One side wall is needed for the carriage on a laser cutter's crossbeam, 40 a year, against slag dust and 0.8 g reversals. Datum is the beam's lower front edge, x rearward, z up; the wall's inner face lies 145 mm from the carriage's centre. M5 threads await it at (−56, 0), (−56, 200), (280, 282.5), (345, 282.5) and x 122, z 345, 440, 530. The beam and its bellows need everything behind x −25 below z 264; the bellows' frame takes M4 at x 20 and 190, z 301. A cable tray fills x 440 to 580 up to z 304. A hood laps on from z 585, with M4 at x −80, 60 and 400, z 597; a valve shelf takes M5 at x 150, 320, 495, z 562. Three M12 switches sit at x −112, z 135, 335, 500. In front a 148 mm wide cover slides on the centre line, and with it, on this side, the switches' cam, whose screw heads pass at x −136.5, 77.2 mm from the centre; at the rear, x 590, the opposite wall meets this one, with M5 threads on the centre line at z 395, 480 and 565.

This is a large, lightly loaded wall with many holes, so it is 2 mm DC01, laser-cut and folded, with two flanges for stiffness.

- The outline steps round the beam: down to z −45 in front, z 264 above it, then rising from z 335 to 365 over the cable tray, at least 31 mm clear of it.
- The front flange is 66 mm deep and ends 81 mm from the centre. The sliding cover reaches 74 and the screw heads of the switches' cam 77.2, so a 3.8 mm gap is left.
- The rear flange is 159 mm deep and passes the centre by 12 mm, where it laps the opposite wall and is screwed to it at three heights.
- Bellows, hood and shelf get self-clinching nuts, because the inside is out of reach once the carriage is closed.
- Each switch has a 12.5 mm hole and, 32 mm behind it, a 9 mm hole for its lead.

The model, in CadQuery:

```python
"""Near side."""

import math
import cadquery as cq

CLEAR = {3: 3.4, 4: 4.5, 5: 5.5, 6: 6.6, 8: 9, 10: 11, 12: 13.5, 20: 22}
NUT_HOLE = {4: 5.4, 5: 6.4, 6: 8.7}
SHEET = 2
BEND = 2 * SHEET  # outer radius; the inner radius is one thickness

PLEAT_SCREWS = [(20, 301), (190, 301)]
CARRIAGE_W = 290
SIDE = [(-137, -45), (-25, -45), (-25, 264), (370, 264), (410, 335), (590, 365), (590, 610), (-137, 610)]
SIDE_SCREWS, Z_SWITCH_X, Z_SWITCH_ZS = [(-56, 0), (-56, 200), (280, 282.5), (345, 282.5)], -112, (135, 335, 500)
BULKHEAD_X = 140
BULKHEAD_SCREWS, REAR_LAP, REAR_LAP_ZS = [(BULKHEAD_X - 18, z) for z in (345, 440, 530)], 12, (395, 480, 565)
CANOPY_SCREWS = [(x, 597) for x in (-80, 60, 400)]
SHELF_SCREWS = [(x, 562) for x in (150, 320, 495)]
Z_LEAD_HOLE = 32

HALF = CARRIAGE_W / 2
SIDE_FRONT, SIDE_TOP = SIDE[7]
SIDE_BOTTOM = SIDE[0][1]
SIDE_REAR = SIDE[5][0]


def flange(x, out, length, bottom, top):
    """A flange toward +y with its outer face at x, and the bend that joins it to the sheet; out is the sign of its outward x."""
    root, s = x - out * BEND, math.sqrt(0.5)
    return (
        cq.Workplane("XY", origin=(0, 0, bottom))
        .moveTo(root, 0)
        .threePointArc((root + out * BEND * s, BEND * (1 - s)), (x, BEND))
        .lineTo(x, length)
        .lineTo(x - out * SHEET, length)
        .lineTo(x - out * SHEET, BEND)
        .threePointArc((root + out * SHEET * s, BEND - SHEET * s), (root, SHEET))
        .close()
        .extrude(top - bottom)
    )


def holes(d, spots):
    """Cutters through the sheet at spots (x, z)."""
    return cq.Workplane("XZ").pushPoints(spots).circle(d / 2).extrude(-SHEET)


# the flat sheet ends where the bends begin
slope = (SIDE[5][1] - SIDE[4][1]) / (SIDE[5][0] - SIDE[4][0])
rear_bottom = SIDE[5][1] - BEND * slope
flat = [
    (SIDE_FRONT + BEND, SIDE_BOTTOM),
    *SIDE[1:5],
    (SIDE_REAR - BEND, rear_bottom),
    (SIDE_REAR - BEND, SIDE_TOP),
    (SIDE_FRONT + BEND, SIDE_TOP),
]

# The rear flanges of the two sides lap and are screwed together.
side = (
    cq.Workplane("XZ")
    .polyline(flat)
    .close()
    .extrude(-SHEET)
    .union(flange(SIDE_REAR, 1, HALF + SHEET + REAR_LAP, rear_bottom, SIDE_TOP))
    .union(flange(SIDE_FRONT, -1, 66, SIDE_BOTTOM, SIDE_TOP))
)

rear_lap_holes = (
    cq.Workplane("YZ", origin=(SIDE_REAR, 0, 0))
    .pushPoints([(HALF + SHEET, z) for z in REAR_LAP_ZS])
    .circle(CLEAR[5] / 2)
    .extrude(-SHEET)
)

side = (
    side.cut(holes(CLEAR[5], SIDE_SCREWS + BULKHEAD_SCREWS))
    .cut(holes(NUT_HOLE[4], PLEAT_SCREWS + CANOPY_SCREWS))
    .cut(rear_lap_holes)
    .cut(holes(NUT_HOLE[5], SHELF_SCREWS))
    .cut(holes(12.5, [(Z_SWITCH_X, z) for z in Z_SWITCH_ZS]))
    .cut(holes(9, [(Z_SWITCH_X + Z_LEAD_HOLE, z) for z in Z_SWITCH_ZS]))
)

result = side
```
